To bore its soft jaws, a chuck closes at full pull on this piece, turned by hand in its face. Depths are from the face.

- Three jaws, 31 wide, travel 3.2. Open, each has a 12 mm pad with a 5 mm gap at radius 40.75, and below depth 13.3 reaches in to radius 32.
- Stops from 0.5 to 2.0 mm of travel, 0.1 mm for each 3.6 degrees, and one position that leaves the stroke free.
- Housing: bore 57 to depth 20, seat 83 by 13 deep, cover 4 thick bored to 75. The cover is the dial: it has a tick for each stop, the first 30 degrees anticlockwise of each jaw, seen from the front.
- From the seat rise a sprung 2.5 mm ball, 0.8 high, at radius 34.5, 60 degrees anticlockwise of jaw 1, and a 3 mm pin, 2 high, at radius 32.5, opposite jaw 1.
- The front of a wedge plunger bored to 55.2 moves between depths 23 and 38; keep chips out of the plunger.
- 45 mm bar passes; a 6 mm hexagon key turns it.
- For work without bar, a plug of 51.9 closes the bore, with a lip 53.5 by 1.5 at the face and a 48 x 2 O-ring in a groove of 48.45.
- 19.1 kN a jaw. 400 a year.

Three involute ramps turn rotation into equal stops. Their slope is 0.1 mm per 3.6 degrees, 2.3 degrees at radius 40, so friction locks them under load. The ramps are 8.8 deep. Under the split pad that gives 62 mm² and 310 MPa, and about 480 at the first tick, where the pad overhangs the ramp's end. The sleeve is therefore 16MnCr5, turned and milled, case-hardened, ground on journal and ramps, and coated with titanium nitride, laid on below 200 °C so that the case stays hard.

Between the ramps, reliefs 34 wide leave the jaws their whole stroke. The ramps lie below the cover, which holds the sleeve in.

The bore is 52. Behind the journal a tube of 54.8 runs to depth 40, so it still overlaps the plunger by 2 mm when that is fully back.

Six key sockets are spread round the face. In the back, a dimple for each stop and one for the free position take the ball, and an arc groove on the pin limits the turn.

The part in CadQuery (millimetres):

```python
"""Boring sleeve. The origin is on the axis at the face, and z points out of the face. A pointer is on +x; in the free position it stands at jaw 1."""

import math
import cadquery as cq

JAWS = 3
SECTOR = 360 / JAWS
THROUGH_D = 52
LEAD_IN = 0.5
PLAY = 0.04  # of the ground sliding fits; it comes off the inner piece
RELIEF_W, RELIEF_DEPTH = 2, 0.3  # run-out for the grinding wheel
TICK_W, TICK_DEPTH = 0.6, 0.28  # engraved with a 90 degree point
STROKE = 15
WEDGE_ANGLE = 12
WEDGE_SLOPE = math.tan(math.radians(WEDGE_ANGLE))
JAW_STROKE = STROKE * WEDGE_SLOPE
SEAT_D, SEAT_DEPTH = 83, 13  # room for the sleeve's flange
JOURNAL_D = 57  # H7
DIAL_T = 4
DIAL_FIRST = -30
DIAL_STEP = 3.6
DIAL_TICKS = 16
BORING_LEAST, BORING_STEP = 0.5, 0.1  # jaw travel at the first tick, and from tick to tick
SETTING = 10  # the tick that the pointer stands on
POINTER_ANGLE = SECTOR / 2 + DIAL_FIRST + SETTING * DIAL_STEP
TO_HOME, TO_FIRST_TICK, TO_LAST_TICK = -POINTER_ANGLE, -SETTING * DIAL_STEP, (DIAL_TICKS - 1 - SETTING) * DIAL_STEP
SLEEVE_D, SLEEVE_END_PLAY = 74.7, 0.08
SLEEVE_L, JOURNAL_END, TUBE_D = 40, 21, 54.8  # behind the journal a thin tube keeps chips from the wedge
RAMP_R, RAMP_ARCS = 40.25, 4  # each scroll is an involute, and has this radius under the jaw at the first tick
RAMP_OFFSET = BORING_STEP / math.radians(DIAL_STEP)  # the radius of its base circle
RAMP_FIRST = SECTOR / 2 - DIAL_FIRST  # where the jaw stands at the first tick, from the pointer
RAMP_FROM, RAMP_TO = 18, 98  # both ends lie in the reliefs
HOME_W, HOME_FILLET, HOME_PLAY = 34, 2.7, 0.2  # the relief in which a jaw has its whole stroke without touching the sleeve
NOTCH_R, NOTCH_W, NOTCH_ARC, NOTCH_FILLET = 33.5, 6, 43.6, 2
SOCKET_AF, SOCKET_R, SOCKET_DEPTH, SOCKET_BOSS_D = 6.05, 32.3, 6, 10.6  # for a 6 mm key (ISO 2936)
SOCKET_CORNER_D, SOCKET_CORNER_R, SOCKET_APART = 2, 2.55, 38
MOUTH_D, MOUTH_DEPTH = 53.8, 1.5
SEAL_LEAD, SEAL_LEAD_L = 0.4, 1.5  # 15 degrees, for the plug's O-ring
CLICK_R, CLICK_D, CLICK_ANGLE = 34.5, 1.8, 60  # a dimple for each tick and one for home
STOP_R = 32.5
STOP_ANGLE = 180
STOP_GROOVE_W = 6
STOP_GROOVE_DEPTH = 2.5
STOP_GROOVE_FILLET = 1
SPRING_PIN_D = 3  # nominal diameter: that of the drilled hole


def polar(r, angle):
    return r * math.cos(math.radians(angle)), r * math.sin(math.radians(angle))


RAMP_FRONT, SLEEVE_BACK = DIAL_T + SLEEVE_END_PLAY, SEAT_DEPTH - SLEEVE_END_PLAY
CLICK_ANGLES = [CLICK_ANGLE - POINTER_ANGLE - turn for turn in [TO_FIRST_TICK + k * DIAL_STEP for k in range(DIAL_TICKS)] + [TO_HOME]]
STOP_SLACK = math.degrees((STOP_GROOVE_W - SPRING_PIN_D) / 2 / STOP_R)
STOP_FROM, STOP_ARC = STOP_ANGLE - POINTER_ANGLE - TO_LAST_TICK + STOP_SLACK, TO_LAST_TICK - TO_HOME - 2 * STOP_SLACK


def at_jaws(body):
    """The body, repeated for each jaw."""
    bodies = body
    for k in range(1, JAWS):
        bodies = bodies.union(body.rotate((0, 0, 0), (0, 0, 1), k * SECTOR))
    return bodies


def arc_slot(r, width, start, arc, height):
    """A slot with round ends along an arc about the axis, extruded from z = 0."""
    middle, end = start + arc / 2, start + arc
    inner, outer = r - width / 2, r + width / 2
    start_cap = cq.Vector(*polar(r, start)) + cq.Vector(*polar(width / 2, start - 90))
    end_cap = cq.Vector(*polar(r, end)) + cq.Vector(*polar(width / 2, end + 90))
    return (
        cq.Workplane("XY")
        .moveTo(*polar(inner, start))
        .threePointArc(polar(inner, middle), polar(inner, end))
        .threePointArc(end_cap, polar(outer, end))
        .threePointArc(polar(outer, middle), polar(outer, start))
        .threePointArc(start_cap, polar(inner, start))
        .close()
        .extrude(height)
    )


def ramp_r(angle):
    """How far from the axis the scroll stops a jaw that stands at that angle from the pointer."""
    return RAMP_R + RAMP_OFFSET * math.radians(angle - RAMP_FIRST)


def ramp_body():
    """The sleeve behind the dial: three scroll ramps of 2.3 degrees, which lock themselves, and between them the reliefs."""
    angles = [RAMP_FROM + k * (RAMP_TO - RAMP_FROM) / (2 * RAMP_ARCS) for k in range(2 * RAMP_ARCS + 1)]
    points = [cq.Vector(*polar(ramp_r(a), a)) + cq.Vector(*polar(RAMP_OFFSET, a + 90)) for a in angles]
    relief = (
        cq.Workplane("XY")
        .center(SEAT_D / 2, 0)
        .rect(SEAT_D, HOME_W)
        .extrude(-SLEEVE_BACK)
        .cut(
            cq.Workplane("XY")
            .center(BORING_LEAST - JAW_STROKE - HOME_PLAY, RAMP_OFFSET)
            .circle(RAMP_R)
            .extrude(-SLEEVE_BACK)
        )
        .edges("|Z and (<Y or >Y)")
        .filter(lambda e: e.Center().x < SEAT_D / 2)
        .fillet(HOME_FILLET)
    )
    lobe = cq.Workplane("XY").moveTo(points[0].x, points[0].y)
    for k in range(RAMP_ARCS):
        lobe = lobe.threePointArc(points[2 * k + 1], points[2 * k + 2])
    lobe = (
        lobe.lineTo(*polar(SEAT_D / 2, SECTOR))
        .lineTo(0, 0)
        .lineTo(*polar(SEAT_D / 2, 0))
        .close()
        .extrude(-SLEEVE_BACK)
    )
    return at_jaws(lobe).cut(at_jaws(relief))


def notch_body():
    """The notch in the sleeve's face, which clears a closed master jaw; the pointer's boss stands in its middle."""
    boss = cq.Workplane("XY").center(SOCKET_R, 0).circle(SOCKET_BOSS_D / 2).extrude(-RAMP_FRONT)
    corners = cq.selectors.BoxSelector(
        (SOCKET_R, -SOCKET_BOSS_D / 2, -RAMP_FRONT), (NOTCH_R, SOCKET_BOSS_D / 2, 0)
    )
    return (
        arc_slot(NOTCH_R + NOTCH_W / 2, NOTCH_W, -NOTCH_ARC / 2, NOTCH_ARC, -RAMP_FRONT)
        .cut(boss)
        .edges("|Z")
        .edges(corners)
        .fillet(NOTCH_FILLET)
    )


def socket_body():
    """A hexagon whose corners are relieved for the cutter."""
    corners = (
        cq.Workplane("XY")
        .polarArray(SOCKET_CORNER_R, 0, 360, 6)
        .circle(SOCKET_CORNER_D / 2)
        .extrude(-SOCKET_DEPTH)
    )
    return (
        cq.Workplane("XY")
        .polygon(6, SOCKET_AF / math.cos(math.radians(30)))
        .extrude(-SOCKET_DEPTH)
        .union(corners)
    )


journal = (JOURNAL_D - PLAY) / 2
tube = cq.Workplane("XY").circle(TUBE_D / 2).extrude(-SLEEVE_L).edges("<Z").chamfer(LEAD_IN)
flange = ramp_body().cut(
    cq.Workplane("XY").circle(SEAT_D / 2).circle(SLEEVE_D / 2).extrude(-RAMP_FRONT)
)
wheel_relief = (
    cq.Workplane("XY", origin=(0, 0, -SLEEVE_BACK))
    .circle(journal)
    .circle(journal - RELIEF_DEPTH)
    .extrude(-RELIEF_W)
)
bore = (
    cq.Workplane("XZ")
    .polyline(
        [
            (0, 0),
            (MOUTH_D / 2, 0),
            (MOUTH_D / 2, -MOUTH_DEPTH),
            (THROUGH_D / 2 + SEAL_LEAD, -MOUTH_DEPTH),
            (THROUGH_D / 2, -MOUTH_DEPTH - SEAL_LEAD_L),
            (THROUGH_D / 2, -SLEEVE_L),
            (0, -SLEEVE_L),
        ]
    )
    .close()
    .revolve(360, (0, 0, 0), (0, 1, 0))
)
sleeve = (
    cq.Workplane("XY")
    .circle(journal)
    .extrude(-JOURNAL_END)
    .edges("<Z")
    .chamfer(LEAD_IN)
    .union(tube)
    .union(flange)
    .cut(wheel_relief)
    .cut(bore)
)

# Face: notches, key sockets and pointers
sleeve = sleeve.cut(at_jaws(notch_body()))
socket = socket_body().translate((SOCKET_R, 0, 0))
for start in (0, SOCKET_APART):
    sleeve = sleeve.cut(at_jaws(socket.rotate((0, 0, 0), (0, 0, 1), start)))
pointer_from, pointer_to = SOCKET_R + SOCKET_CORNER_R, SLEEVE_D / 2 + TICK_W
pointer = (
    cq.Workplane("XY")
    .center((pointer_from + pointer_to) / 2, 0)
    .slot2D(pointer_to - pointer_from + TICK_W, TICK_W)
    .extrude(-TICK_DEPTH, taper=45)
)
sleeve = sleeve.cut(at_jaws(pointer))

# Back: the stop pin's groove and the ball's dimples
stop_groove = (
    arc_slot(STOP_R, STOP_GROOVE_W, STOP_FROM, STOP_ARC, STOP_GROOVE_DEPTH)
    .faces(">Z")
    .edges()
    .fillet(STOP_GROOVE_FILLET)
    .translate((0, 0, -SLEEVE_BACK))
)
dimple = cq.Solid.makeCone(CLICK_D / 2, 0, CLICK_D / 2)
dimples = (
    cq.Workplane("XY", origin=(0, 0, -SLEEVE_BACK))
    .pushPoints([polar(CLICK_R, a) for a in CLICK_ANGLES])
    .eachpoint(lambda loc: dimple.moved(loc), True)
)
sleeve = sleeve.cut(stop_groove).cut(dimples)

result = sleeve
```
